A corrugated hose, 23 mm in diameter, crosses the belly of a costumed robot as an ornament. This socket hides and holds its left end. Coordinates: x to her left and y backwards from the body axis, z from the floor.

- The hose ends at x 118, y −30, z 1157. It arrives running almost straight back, and about 30° upwards.
- The socket is carried by rib armour, whose surface lies about 15 mm inward from the end of the hose.
- The robot's arm hangs beside it, with its inner side at x 134.
- The bent hose weighs 28 g and pushes lightly on its end. Nothing flows through it.
- The end must stay in for good, and its cut edge must not show.
- 100 needed a year, for indoor use.

Room toward the arm settles the wall. The bore is 23.6 mm, which lets the hose in with glue round it. With 1.5 mm of wall the cup is 26.6 mm outside, so it reaches x 131 at most and leaves about 3 mm to the arm.

The cup lies on the axis of the hose and takes in about 6 mm of it. That hides the cut edge, and its 2 mm floor stops the end.

A round foot, 10 mm thick, bridges the gap to the rib armour. Its end is cut to the curve of that surface, so the glue film stays even on a slanted, doubly curved wall.

Two plain mould halves that open along the axis of the cup could form it with its foot, once the foot's inner end, which overhangs by 0.5 mm behind the floor, was cut parallel to that axis. But 100 a year would hardly repay them. Printed in resin and painted white, the socket comes out in one piece.

CAD program (FreeCAD, mm):

```python
"""Left hose socket."""

import math
import FreeCAD as App
import Part
from FreeCAD import Vector

GLUE = 0.15
ARMOUR_WALL = 2.2
WAIST_SEAM = 1173
SHELL_LEAN = 0.07
BELLY = ((860, 158, -76, 0, 108, 3), (925, 159, -80, 0, 110, 3), (965, 155, -80, 0, 109, 2.9), (1008, 145, -80, 0, 102, 2.8), (1040, 135, -82, 0, 92, 2.6), (1080, 121, -82, 0, 80, 2.5),
         (1115, 111, -82, 0, 73, 2.5), (1145, 106, -82, 0, 70, 2.5), (1185, 104, -82, 0, 70, 2.5))
RIB_FLARE = ((860, 0), (1030, 0), (1060, 6), (1090, 13), (1118, 14), (1145, 4), (1160, 0), (1185, 0))  # z, how far the ribs stand off the flanks
HOSE_D = 23
HOSE = ((-133, -38, 1112), (-146, -62, 1090), (-130, -88, 1088), (-92, -99, 1095), (-36, -104, 1090), (36, -104, 1102), (88, -88, 1122), (112, -56, 1142), (118, -30, 1157))


def row_at(rows, z):
    """The row of a table at height z, on curves that pass through its rows and never overshoot them."""
    k = min(max(sum(r[0] <= z for r in rows) - 1, 0), len(rows) - 2)

    def rate(i, c):
        i = min(max(i, 0), len(rows) - 2)
        return (rows[i + 1][c] - rows[i][c]) / (rows[i + 1][0] - rows[i][0])

    def slope(i, c):
        p, q = rate(i - 1, c), rate(i, c)
        return 2 * p * q / (p + q) if p * q > 0 else 0

    h = rows[k + 1][0] - rows[k][0]
    t = (z - rows[k][0]) / h
    return [(1 + 2 * t) * (1 - t) ** 2 * rows[k][c] + t * (1 - t) ** 2 * h * slope(k, c) + t * t * (3 - 2 * t) * rows[k + 1][c] + t * t * (t - 1) * h * slope(k + 1, c)
            for c in range(1, len(rows[0]))]


def oval(t, half, depth, n):
    """A point of a section at angle t from the front. n: 2 an ellipse, 4 nearly square."""
    s, c = math.sin(t), math.cos(t)
    r = (abs(s) ** n + abs(c) ** n) ** (-1 / n)
    return half * r * s, -depth * r * c


def figure(rows, lean=0):
    """The surface through rows (z, half width, front, widest line, back, n), as a function of angle and height.
    lean drafts the flanks for a forming tool."""
    def point(t, z):
        half, front, mid, back, n = row_at(rows, z)
        x, y = oval(t, half, mid - front if math.cos(t) > 0 else back - mid, n)
        return x * (1 + lean * y / half), mid + y, z
    return point


def levels(point, z0, z1, step):
    """Heights at even steps along the surface."""
    fine = [z0 + (z1 - z0) * k / 400 for k in range(401)]
    run = [0]
    for a, b in zip(fine, fine[1:]):
        run.append(run[-1] + max(math.dist(point(t, a), point(t, b)) for t in (0, math.pi / 2, math.pi)))
    count = max(round(run[-1] / step), 4)
    heights = [z0]
    for k in range(1, count):
        s = run[-1] * k / count
        i = sum(r <= s for r in run) - 1
        heights.append(fine[i] + (fine[1] - fine[0]) * (s - run[i]) / (run[i + 1] - run[i]))
    return heights + [z1]


def lifted(point, t, z, out, level=False):
    """The point that lies out above the surface; with level, at the same height."""
    along = Vector(*point(t + 0.004, z)) - Vector(*point(t - 0.004, z))
    up = Vector(*point(t, z + 0.05)) - Vector(*point(t, z - 0.05))
    normal = along.cross(up)
    normal.normalize()
    if level:
        normal = Vector(normal.x, normal.y, 0) * (1 / (1 - normal.z ** 2))
    return Vector(*point(t, z)) + normal * out


def skin(point, heights, out, count):
    """The face around a surface, grown by out."""
    turns = [math.tau * k / count - math.pi for k in range(count)]
    grid = [[lifted(point, t, z, out, z in (heights[0], heights[-1])) for t in turns] for z in heights]
    surface = Part.BSplineSurface()
    surface.approximate(Points=[row + row[:1] for row in grid], DegMin=3, DegMax=3, Continuity=2, Tolerance=0.05, ParamType="ChordLength")
    return surface.toShape()


def rod(d, a, b):
    return Part.makeCylinder(d / 2, (b - a).Length, a, b - a)


def largest(part):
    return max(part.Solids, key=lambda s: s.Volume)


belly_front = figure(BELLY, lean=SHELL_LEAN)


def girdle_point(t, z):
    x, y, z = belly_front(t, z)
    return x + row_at(RIB_FLARE, z)[0] * math.sin(t) ** 7, y, z


girdle = skin(girdle_point, levels(girdle_point, 1020, WAIST_SEAM + 4, 6), ARMOUR_WALL + 2 * GLUE, 80)

curve = Part.BSplineCurve()
curve.interpolate([Vector(*p) for p in HOSE])
path = curve.toShape()

mouth = Vector(*HOSE[-1])
axis = path.tangentAt(path.LastParameter) * -1  # out of the cup, back along the hose
axis.normalize()
inward = Vector(-mouth.x, -mouth.y, 0)
inward.normalize()

socket = Part.makeCylinder(HOSE_D / 2 + 1.8, 8, mouth - axis * 2.2, axis)
socket = socket.fuse(rod(10, mouth, mouth + inward * 30))
socket = socket.cut(Part.makeCylinder(HOSE_D / 2 + 0.3, 20, mouth - axis * GLUE, axis)).removeSplitter()

# the girdle's skin parts the socket from the end of the rod inside it
pieces, _ = socket.generalFuse([girdle])

result = largest(pieces)
Part.show(result)
```
